- Lights up the front of a toy cat's ear.
- Datum: the ear's origin, heights along its axis.
- Ear: a hollow ABS shell with a 1.6 mm wall, open at the bottom at -6 mm and tapering to a tip at 21 mm. Outside it is about 36 × 15.6 mm at the foot and 26 × 13.6 mm at 9 mm.
- Its front has an arched window, 23 mm wide at the foot, closing at 12.5 mm. The lens can only go in from below.
- One 5 mm LED stands below, 2 mm behind the axis, with its tip at -5.4 mm.
- The light should fill the window without a bright dot. A child can press on the lens with a finger but must not get it out.
- 120,000 a year.

SAN is stiff, takes a milky tint and glues well to the ear. The lens is a cup that follows the ear's inside with 0.08 mm for the glue, so it locates itself and needs no fixture.

It is about 33 mm wide at the foot against the 23 mm window, so it cannot be pushed or pulled out through the front even if the glue fails. A finger's push goes into the whole cup, which rests against the ear all round.

The wall is 1.3 mm. The cup is hollow and open at the foot, flush with the ear's lower end, so the LED's tip just enters it and lights the whole inside. The front has a grid of grooves 0.6 mm wide and 0.2 mm deep at 2.4 mm pitch. They lie across the mould's draw, so a slide forms them.

The grid alone does not remove the bright dot. The grooves' floors run parallel to the surface and the 1.8 mm squares between them are plain, so only the edges scatter light, and through clear SAN the LED still shows to anyone who looks down into the ear. So the tint has a diffusing pigment that turns the SAN milky, and the whole wall scatters the light, behind the plain squares too. A lit sample in the ear settles how much: too little leaves the dot, too much dims the window.

The model, in FreeCAD:

```python
"""Ear lens. A cup with a shallow grid on its front, in SAN with a diffusing pigment; its milky tint spreads the light."""

import math
import FreeCAD as App
import Part
from FreeCAD import Vector

FAR = 150  # past any piece
EAR_SEAT = -4.6
EAR_WALL = 1.6
EAR_FLANGE = 1.4
EAR = [(-6, -18.2, 18.2, -7.8, 7.8), (0, -16.6, 16.6, -7.5, 7.5), (9, -12.9, 12.9, -6.8, 6.8), (15, -9.4, 9.4, -5.8, 5.8), (18.5, -6.5, 6.5, -4.6, 4.6), (20.5, -3.8, 3.8, -3.2, 3.2), (21.1, -2, 2, -1.9, 1.9)]
LENS_GRID, LENS_GROOVE = 2.4, 0.2


def half_section(x, y0, y1, z0, z1, n):
    """Half an oval across the upright axis at height x, y0 to y1 wide at z0 and reaching z1. n: 2 is an ellipse, more is fuller."""
    y, half, high = (y0 + y1) / 2, (y1 - y0) / 2, z1 - z0
    turns = [k * math.pi / 400 for k in range(401)]
    rise = [abs(math.sin(t)) ** (2 / n) if 0 < k < 400 else 0 for k, t in enumerate(turns)]
    fine = [Vector(y + half * math.copysign(abs(math.cos(t)) ** (2 / n), math.cos(t)), z0 + high * r, x) for t, r in zip(turns, rise)]
    run = [0.0]
    for a, b in zip(fine, fine[1:]):
        run.append(run[-1] + a.distanceToPoint(b))
    points = [fine[0]]
    for k in range(1, 12):
        s = run[-1] * k / 12
        i = max(j for j in range(400) if run[j] <= s)
        points.append(fine[i] + (fine[i + 1] - fine[i]) * ((s - run[i]) / (run[i + 1] - run[i])))
    points.append(fine[-1])

    # Cubic spline through the points, upright at both ends
    up = Vector(0, math.copysign(run[-1] / 12, high), 0)
    ways = [up] + [Vector(0, 0, 0)] * 11 + [up * -1]
    for _ in range(40):
        for k in range(1, 12):
            ways[k] = ((points[k + 1] - points[k - 1]) * 3 - ways[k - 1] - ways[k + 1]) * 0.25
    after = [p + w * (1 / 3) for p, w in zip(points, ways)]
    before = [p - w * (1 / 3) for p, w in zip(points, ways)]
    poles = [points[0], after[0]] + [after[k] * 2 - before[k + 1] for k in range(1, 12)] + [before[12], points[12]]
    curve = Part.BSplineCurve()
    curve.buildFromPolesMultsKnots(poles, [4] + [1] * 11 + [4], [float(k) for k in range(13)], False, 3)
    return curve.toShape()


def even_rows(rows, wall, count):
    """Rows at even steps on smooth curves through the given ones, moved inward by wall."""
    steps = [math.hypot(b[0] - a[0], max(abs(v - u) for u, v in zip(a[1:], b[1:]))) for a, b in zip(rows, rows[1:])]
    rates = [[(v - u) / h for u, v in zip(a, b)] for a, b, h in zip(rows, rows[1:], steps)]
    slopes = [rates[0], *([2 * p * q / (p + q) if p * q > 0 else 0 for p, q in zip(a, b)] for a, b in zip(rates, rates[1:])), rates[-1]]
    fine = []
    for i in range(count):
        s, k = i * sum(steps) / (count - 1), 0
        while k < len(steps) - 1 and s > steps[k]:
            s, k = s - steps[k], k + 1
        t, h = s / steps[k], steps[k]
        fine.append([(1 + 2 * t) * (1 - t) ** 2 * a + t * (1 - t) ** 2 * h * p + t * t * (3 - 2 * t) * b + t * t * (t - 1) * h * q for a, b, p, q in zip(rows[k], rows[k + 1], slopes[k], slopes[k + 1])])
    outward = (-1, 1, -1, 1)
    for k, row in enumerate(fine):
        a, b = fine[max(k - 1, 0)], fine[min(k + 1, count - 1)]
        dx, grow = b[0] - a[0], [(v - u) * way for u, v, way in zip(a[1:], b[1:], outward)]
        shift = wall * math.sin(math.atan2(sum(grow) / 4, dx))
        sides = [v - way * (wall * math.hypot(dx, g) - shift * g) / dx for v, g, way in zip(row[1:], grow, outward)]
        yield [row[0] + shift, *sides]


def hull(rows, wall=0.0, n=2.0, open_start=False, count=20):
    """A smooth upright solid through rows (x, y0, y1, z0, z1), x being the height, or with wall the room inside it, which runs out through an open start."""
    rows = list(even_rows(rows, wall, count))
    if wall and open_start:
        more = (abs(wall) + 0.2) / abs(rows[0][0] - rows[1][0])
        rows[0] = [a + (a - b) * more for a, b in zip(rows[0], rows[1])]
    wires = []
    for x, y0, y1, z0, z1 in rows:
        wires.append(Part.Wire([half_section(x, y0, y1, (z0 + z1) / 2, z, n) for z in (z1, z0)]))
    return Part.makeLoft(wires, True, False, False, 8)


def slab(x0=-FAR, x1=FAR, y0=-FAR, y1=FAR, z0=-FAR, z1=2 * FAR):
    return Part.makeBox(x1 - x0, y1 - y0, z1 - z0, Vector(x0, y0, z0))


def ear_body(inset=0.0):
    return hull(EAR, inset, 3.0, open_start=True, count=14)


face = EAR_WALL + 0.08
bars = []
for k in range(8):
    step = (k - 3.5) * LENS_GRID
    bars.append(slab(step - 0.3, step + 0.3, -10, -2, 4 - 9.5, 4 + 9.5))
    bars.append(slab(-9.5, 9.5, -10, -2, 4 + step - 0.3, 4 + step + 0.3))
grid = bars[0].multiFuse(bars[1:]).removeSplitter()
grid = grid.cut(ear_body(face + LENS_GROOVE))

lens = ear_body(face).cut(grid)
lens = lens.cut(ear_body(face + 1.3))
lens = lens.cut(slab(z1=EAR_SEAT - EAR_FLANGE))

result = lens
Part.show(result)
```
